- Job: carries the two swivel casters at one end of a serving robot. One piece should serve both ends.
- Datum: midway between the swivel axes; x toward the robot's middle.
- Casters, below: at y = ±120, each with four M6 screws on a 56 mm square. Up to 505 N each, when braking throws all 103 kg onto one pair. The wheels bear 22 mm from the swivel axis, on that pair toward the robot's middle.
- Posts, below: at (14, ±201) and (-18, 0), 15.9 mm thick, with 11.92 mm spigots 5 long and M8 threads.
- On top, rear end: circuit board, M3 on 64 x 158 about the datum; resistor, M3 at (-10.7, -118.2) and (10.7, -157.9).
- On top, front end: sensor mount, M4 at (-37, ±52) and (-9, ±52).
- Room: x from -55 to 66, y to ±218, but for two 15.9 mm posts that pass up through it at (60, ±192). A cover cuts the outer corners from (-65, 148) to (4, 219).
- Indoors, some splashes. 6,000 a year.

Everything here bolts to one level, so a flat plate does the job: laser-cut S235, zinc-plated, with spigot holes reamed and threads tapped in a jig.

Thickness is 6.35 mm. It gives the M6 caster screws a full diameter of thread, and leaves the 5 mm spigots 1.35 below the surface, so the M8 screws clamp the plate and not the post.

Strength follows, even if the posts are taken as mere supports. The loaded wheels bear at x = 22, beyond the outer posts at 14, and push up, so the plate presses down on the middle post with 2 x 505 x 8 / 32 = 253 N, and each outer post holds it down with (1010 + 253) / 2 = 631 N. At the middle post that bends the plate with 631 x 0.201 - 505 x 0.120 = 66 N m. Over its 84 mm width, less the 12 mm hole, that is 137 MPa, against a yield of 235. The same load with the wheels swung outward would make it 151.

The outline is symmetric about the centre line, and its outer corners are cut off to follow the cover. Both ends' holes are in every plate: a few unused threads cost less than a second part number.

The part in build123d (millimetres):

```python
"""Caster deck. The rear one also carries the power board and the brake resistor, the front one the lidar."""

import math
from build123d import *

SIDES = (-1, 1)  # right, left
Z = Vector(0, 0, 1)
THICK = 6.35
SPIGOT_HOLE = 12
LIDAR_X = 195
LIDAR_FEET = [(a * 14, s * 52) for a in SIDES for s in SIDES]
CASTER_X = 172
CASTER_Y = 120
CASTER_HOLES = 56
DECK_POSTS = [(14, -201), (-18, 0), (14, 201)]
POWER_BOARD = (80, 170, 64, 158)
RESISTOR_Y = -138
RESISTOR_FEET = [(-10.7, 19.85), (10.7, -19.85)]


def turns(corners, inset=0):
    """Each corner (u, v, radius) of a polygon, moved in by inset: start of its arc, apex, end, and the angle turned."""
    points = [Vector(c[0], c[1]) for c in corners]
    hand = math.copysign(1, sum(a.cross(b).Z for a, b in zip(points, points[1:] + points[:1])))
    for k, (point, corner) in enumerate(zip(points, corners)):
        come, go = (point - points[k - 1]).normalized(), (points[(k + 1) % len(points)] - point).normalized()
        angle = math.atan2(come.cross(go).Z, come.dot(go)) * hand
        apex = point + Z.cross(come + go) * (hand * inset / (1 + come.dot(go)))
        radius = max(corner[2] - inset * math.copysign(1, angle), 0.8) if corner[2:] and corner[2] else 0
        leg = radius * math.tan(abs(angle) / 2)
        yield apex - come * leg, apex, apex + go * leg, abs(angle)


def rounded(corners, inset=0):
    """A flat face through corners (u, v) or (u, v, radius)."""
    arcs, edges = list(turns(corners, inset)), []
    for (start, apex, end, _), following in zip(arcs, arcs[1:] + arcs[:1]):
        if (end - start).length > 1e-6:
            edges.append(Edge.make_tangent_arc(start, apex - start, end))
        edges.append(Edge.make_line(end, following[0]))
    face = Face(Wire(edges))
    return face if face.normal_at().Z > 0 else -face


def mirrored(half):
    """The whole of an outline that is symmetric about v = 0."""
    return half + [(c[0], -c[1], *c[2:]) for c in reversed(half) if c[1]]


LIDAR_POINTS = [(LIDAR_X + x, y) for x, y in LIDAR_FEET]

with BuildPart() as deck:
    with BuildSketch():
        add(rounded(mirrored([(40, 165, 8), (27, 214, 10), (1, 214, 10), (-44, 148, 8)])))
        with Locations(DECK_POSTS):
            Circle(SPIGOT_HOLE / 2, mode=Mode.SUBTRACT)
        with GridLocations(0, 2 * CASTER_Y, 1, 2), GridLocations(CASTER_HOLES, CASTER_HOLES, 2, 2):
            Circle(6 / 2, mode=Mode.SUBTRACT)
        with GridLocations(*POWER_BOARD[2:], 2, 2):
            Circle(3 / 2, mode=Mode.SUBTRACT)
        with Locations((0, RESISTOR_Y)), Locations(RESISTOR_FEET):
            Circle(3 / 2, mode=Mode.SUBTRACT)
        with Locations([(CASTER_X - x, y) for x, y in LIDAR_POINTS]):
            Circle(4 / 2, mode=Mode.SUBTRACT)
    extrude(amount=THICK)

result = deck.part
```
